Inside a robot's wrist a 40 mm drive tube ends in a mitre gear. This part holds the tube's front bearings and must come out rearward with tube and bearings as one unit. Distances run rearward from the wrist centre, along the tube.

- Two ball bearings, 40 × 68 × 15, side by side from 57 to 87 mm; they locate the tube both ways.
- A snap ring on the tube behind them, 44 mm across.
- Wrist body: 90 mm bore, then a 96 mm fitted bore from 205 to 245 mm. Its end face at 245 mm has four M8 threads on a 114 mm circle.
- Gear load: 1.7 kN sideways at 36 mm, 0.5 kN thrust rearward. The gear mesh has some 0.2 mm of backlash.
- Wrist grease must not pass into the forearm; a 40 × 62 × 7 lip seal is available.
- 300 a year.

The bearings sit some 120 mm ahead of the nearest fitted bore, so this is a stiff sleeve on a long pilot. The pilot is 36 mm long and just under 96 mm across. The nose is 84 mm outside and mostly 60 inside, and clears the 90 mm bore by 3 mm all round. With I = 1.8 million mm⁴, 1.7 kN at the gear bends it about 0.02 mm, small beside the backlash. Aluminium is therefore stiff enough, and it keeps weight off the wrist.

It is turned from 6061-T6 tube. The bearings enter from the front against a shoulder at 87 mm, which takes the gear's thrust directly; a circlip groove in front only keeps them in. The wall is 8 mm over the bearings.

At the rear, a 132 mm flange, 12 mm thick, takes the four M8 screws. The seal's seat is bored into its back face, where the seal can be reached once the cartridge is out. Grease could also creep past the pilot, so the flange goes on to the wrist body with liquid gasket.

The part in OpenSCAD (millimetres):

```openscad
// Tube cartridge.

$fn = 192;
eps = 0.01;

// A bolt circle.
function ring(circle, count) =
    [for (k = [0 : count - 1]) let (a = (k + 0.5) * 360 / count) circle / 2 * [cos(a), sin(a)]];

LEAD = 0.5;
SHAFT_SEAL = [40, 62, 7];  // bore, outside, width
CLEAR_8 = 9;
B6008_OUTSIDE = 68;
B6008_WIDTH = 15;
CLIP_68_GROOVE = 71;
CLIP_68_SLOT = 2.65;
SPIGOT = 5;
BEND_MITRE_BACK = 57;
WRIST_FACE = 240;
CARTRIDGE_PILOT = 96;
CARTRIDGE_FRONT = 51;
CARTRIDGE_FLANGE = 12;
CARTRIDGE_BORE = 60;
CARTRIDGE_SCREWS = ring(114, 4);

flange = WRIST_FACE + SPIGOT;
end = flange + CARTRIDGE_FLANGE;

module bore(d, a, b) {
    translate([0, 0, a]) cylinder(d = d, h = b - a);
}

// A fitting bore with its lead-in.
module seat(d, mouth, floor) {
    way = sign(floor - mouth);
    rotate_extrude()
        polygon([
            [0, mouth - way * eps],
            [d / 2 + LEAD, mouth - way * eps],
            [d / 2 + LEAD, mouth],
            [d / 2, mouth + way * LEAD],
            [d / 2, floor],
            [0, floor]
        ]);
}

// The turned outside, every outer corner chamfered.
module body() {
    nose = 84 / 2;
    pilot = (CARTRIDGE_PILOT - 0.04) / 2;
    rim = 132 / 2;
    shoulder = flange - 36;
    rotate_extrude()
        polygon([
            [0, CARTRIDGE_FRONT],
            [nose - LEAD, CARTRIDGE_FRONT],
            [nose, CARTRIDGE_FRONT + LEAD],
            [nose, shoulder],
            [pilot - LEAD, shoulder],
            [pilot, shoulder + LEAD],
            [pilot, flange],
            [rim - LEAD, flange],
            [rim, flange + LEAD],
            [rim, end - LEAD],
            [rim - LEAD, end],
            [0, end]
        ]);
}

difference() {
    body();
    seat(B6008_OUTSIDE, CARTRIDGE_FRONT, BEND_MITRE_BACK + 2 * B6008_WIDTH);
    bore(CARTRIDGE_BORE, CARTRIDGE_FRONT - eps, end + eps);
    seat(SHAFT_SEAL[1], end, end - SHAFT_SEAL[2]);  // its seal keeps the wrist's grease out of the forearm
    bore(CLIP_68_GROOVE, BEND_MITRE_BACK - CLIP_68_SLOT, BEND_MITRE_BACK);
    for (p = CARTRIDGE_SCREWS)
        translate(p) bore(CLEAR_8, flange - eps, end + eps);
}
```
